This joint connects a quadcopter's leg to its landing skid. Both are carbon tubes that we don't drill: the leg is 22 mm outside, the skid 16 mm. Their axes cross at right angles; take that crossing as datum. The skid runs on through to both sides, and the leg ends near it.

In the hardest landing we plan for, each end of the skid takes 67 N, 204 mm from the datum. The leg leans 20° from upright, in the plane square to the skid.

The skid stays in for good. The leg has to come out by hand, without tools, when a tube breaks. Below the skid's axis there are 17.5 mm to the floor, which is rough, wet rock. Make 60 a year.

A tee with two crossing bores would need a tool if moulded, so at 60 a year I print it in PA12.

The skid is bonded into a sleeve 62 mm long, 21 mm outside, with a 16.3 mm bore. The length spreads the bending from the skid's ends, and a 23 mm ring thickens each mouth. The lowest point is 11.5 mm under the axis, clear of the floor.

The leg stands in a 27 mm barrel. Its 22.2 mm bore starts 11 mm above the skid's axis, which leaves nearly 3 mm between the bores, and holds 33 mm of tube. A fairing blends barrel into sleeve.

To release the leg by hand, the barrel has a 2 mm slit, 26 mm long, with an 18 mm wide lug across it. An M4 lever screw closes it against a lock nut, which a hexagon pocket keeps from turning.

The model, in build123d:

```python
"""Tee."""

import math
from build123d import *

CLEAR = {2: 2.4, 2.5: 2.9, 3: 3.4, 4: 4.5}
LEAD_IN = 0.4
PRINT_PLAY = 0.3
SKID_D = 16
LEG_D = 22
LUG_Z = 6
LUG_R = 5.5
LUG_W = 18
CLAMP_PLAY = 0.2
TEE_D, TEE_H, TEE_SEAT, TEE_SLEEVE_D, TEE_SLEEVE_L, TEE_LUG_X = 27, 44, 11, 21, 62, 19.5
TEE_SLIT, TEE_SLIT_L, LOCK_NUT_H = 2, 26, 5
X, Y, Z = Vector(1, 0, 0), Vector(0, 1, 0), Vector(0, 0, 1)


def sin(angle):
    return math.sin(math.radians(angle))


def tan(angle):
    return math.tan(math.radians(angle))


def boss(at, way, d, length, mode=Mode.ADD):
    add(Solid.make_cylinder(d / 2, length, Plane(Vector(at), z_dir=Vector(way))), mode=mode)


def bore(at, way, d, depth):
    boss(at, way, d, depth, Mode.SUBTRACT)


def sink(at, way, d):
    """A 90 degree countersink or lead-in, d across at its mouth."""
    add(Solid.make_cone(d / 2, 0, d / 2, Plane(Vector(at), z_dir=Vector(way))), mode=Mode.SUBTRACT)


def block(x, y, z, mode=Mode.ADD):
    """A box between two x, two y and two z."""
    (x0, x1), (y0, y1), (z0, z1) = sorted(x), sorted(y), sorted(z)
    add(Solid.make_box(x1 - x0, y1 - y0, z1 - z0, Plane((x0, y0, z0))), mode=mode)


def outline(points, radius=0, plane=Plane.XY):
    """A closed polygon on a plane; a point's third number rounds that corner, radius all the others."""
    area = sum(a[0] * b[1] - a[1] * b[0] for a, b in zip(points, [*points[1:], points[0]]))
    points, corners = list(points if area > 0 else points[::-1]), []
    for before, p, after in zip([points[-1], *points], points, [*points[1:], points[0]]):
        at, r = Vector(*p[:2]), p[2] if len(p) > 2 else radius
        u, v = (Vector(*before[:2]) - at).normalized(), (Vector(*after[:2]) - at).normalized()
        half = u.get_angle(v) / 2
        corners.append((at + u * r / tan(half), at + (u + v).normalized() * (r / sin(half) - r), at + v * r / tan(half)) if r else (at, at, at))
    with BuildSketch() as sketch:
        with BuildLine():
            for (start, middle, end), following in zip(corners, corners[1:] + corners[:1]):
                if (end - start).length > 1e-6:
                    ThreePointArc(start, middle, end)
                if (following[0] - end).length > 1e-6:
                    Line(end, following[0])
        make_face()
    return plane * sketch.sketch


def across_y(y=0):
    """The plane of a side view at y: x to the right, z up."""
    return Plane((0, y, 0), X, -Y)


lug = (-TEE_LUG_X, TEE_H - LUG_Z)
with BuildPart() as tee:
    with BuildSketch(Plane.XY):
        Ellipse(TEE_SLEEVE_D / 2 - 0.5, TEE_SLEEVE_D)
    with BuildSketch(Plane.XY.offset(TEE_SEAT)):
        Ellipse(TEE_D / 2 - 0.4, TEE_D / 2 + 2)
    with BuildSketch(Plane.XY.offset(2 * TEE_SEAT)):
        Ellipse(TEE_D / 2 - 0.2, TEE_D / 2 - 0.1)
    loft()
    boss((0, 0, TEE_SEAT + 4), Z, TEE_D, TEE_H - TEE_SEAT - 4)
    boss((0, -TEE_SLEEVE_L / 2, 0), Y, TEE_SLEEVE_D, TEE_SLEEVE_L)
    for side in (-1, 1):
        boss((0, side * TEE_SLEEVE_L / 2, 0), Y * -side, TEE_SLEEVE_D + 2, 4)
    tab = outline([(0, TEE_H), (lug[0] - LUG_R, TEE_H, LUG_R), (lug[0] - LUG_R, lug[1] - LUG_R, LUG_R), (-TEE_D / 2 + 3, lug[1] - 3 * LUG_R), (0, lug[1] - 3 * LUG_R)], plane=across_y())
    extrude(tab, LUG_W / 2, both=True)
    bore((0, 0, TEE_SEAT), Z, LEG_D + CLAMP_PLAY, TEE_H)
    sink((0, 0, TEE_H), -Z, LEG_D + CLAMP_PLAY + 2 * LEAD_IN)
    bore((0, -TEE_SLEEVE_L / 2, 0), Y, SKID_D + PRINT_PLAY, TEE_SLEEVE_L)
    block((-TEE_H, 0), (-TEE_SLIT / 2, TEE_SLIT / 2), (TEE_H - TEE_SLIT_L, TEE_H), Mode.SUBTRACT)
    bore((lug[0], -LUG_W, lug[1]), Y, CLEAR[4], 2 * LUG_W)
    with BuildSketch(across_y(LOCK_NUT_H - LUG_W / 2)):
        with Locations(lug):
            RegularPolygon(3.5 + PRINT_PLAY / 2, 6, major_radius=False)
    extrude(amount=LUG_W, mode=Mode.SUBTRACT)

result = tee.part
```
